This piece holds two gear motors back to back on one axis and joins them to a small car. 20,000 a year, used indoors.
- Motors: 25 mm across, each face outward. Shaft 12 mm and 7 mm boss 2.5 mm beyond the face; two M3 threads, 4 mm deep, level with the axis on a 17 mm circle. The M3 x 6 screws should end flush in them.
- Behind its face a motor reaches 48 mm at its socket and 47.5 mm elsewhere. The two sockets lie on opposite sides of the centre line. Either motor must lift out past the other.
- Motor faces at most 126 mm apart; underside at most 20.5 mm below the axis.
- Chassis: four M3 screws at 72 x 19 mm or four M2 at 87 x 16 mm, heads inside.
- Load: 7.5 N upward at each wheel, 18.9 mm outside the motor's face.

One U of sheet keeps both motor faces in a single piece. Lifting a motor out takes 12 + 47.5 + 48 = 107.5 mm, so the ears stand 108 mm apart inside.

An M3 x 6 screw with 4 mm of thread leaves 2 mm for the sheet. The chassis screws see the worst section: 7.5 N x 36.9 mm = 277 N mm over 20.6 x 2 mm of net web, which is 20 MPa. Aluminium 5052-H32 carries that about nine times over and bends at a 2 mm inside radius.

The axis is 17 mm above the underside. That leaves 2.5 mm between gearbox and web, and at least 4 mm for the chassis screws' heads, which sit off the middle. Width is 27 mm, and the ears end in a full 13.5 mm radius round the motor. Each ear has an 8.2 mm hole for the boss and four 3.4 mm holes, of which the motor uses two.

A progressive die pierces, trims and bends it; then it is tumbled and anodised black.

CAD program (build123d, mm):

```python
"""Bracket."""

from build123d import *

BRACKET_L, BRACKET_W, SHEET = 112, 27, 2  # either gear motor goes in and out past the other
BEND_R = 2  # the least radius of 5052-H32
EAR_AXIS = 17  # shaft above the underside
EAR_BORE, EAR_HOLE = 8.2, 3.4  # pass the boss and M3 screws
WEB_HOLES = [(3.2, 72, 19), (2.4, 87, 16)]  # diameter, pitch along, pitch across
FACE_PCD = 17  # GM25 face: two M3 holes at 17, boss 7 x 2.5
UP = (Align.CENTER, Align.CENTER, Align.MIN)

with BuildPart() as bracket:
    with BuildSketch(Plane.XZ) as side:
        height = EAR_AXIS + BRACKET_W / 2
        Rectangle(BRACKET_L, height, align=(Align.CENTER, Align.MIN))
        fillet(side.vertices().group_by(Axis.Y)[0], BEND_R + SHEET)
        with Locations((0, SHEET)):
            RectangleRounded(BRACKET_L - 2 * SHEET, 2 * height, BEND_R, align=(Align.CENTER, Align.MIN), mode=Mode.SUBTRACT)
    extrude(amount=BRACKET_W / 2, both=True)
    with BuildSketch(Plane.YZ):
        with Locations((0, EAR_AXIS)):
            Rectangle(2 * BRACKET_W, BRACKET_W, align=(Align.CENTER, Align.MIN))
            Circle(BRACKET_W / 2, mode=Mode.SUBTRACT)
            Circle(EAR_BORE / 2)
            with PolarLocations(FACE_PCD / 2, 4):
                Circle(EAR_HOLE / 2)
    extrude(amount=BRACKET_L, both=True, mode=Mode.SUBTRACT)
    for d, along, across in WEB_HOLES:
        with GridLocations(along, across, 2, 2):
            Cylinder(d / 2, SHEET, align=UP, mode=Mode.SUBTRACT)

result = bracket.part
```
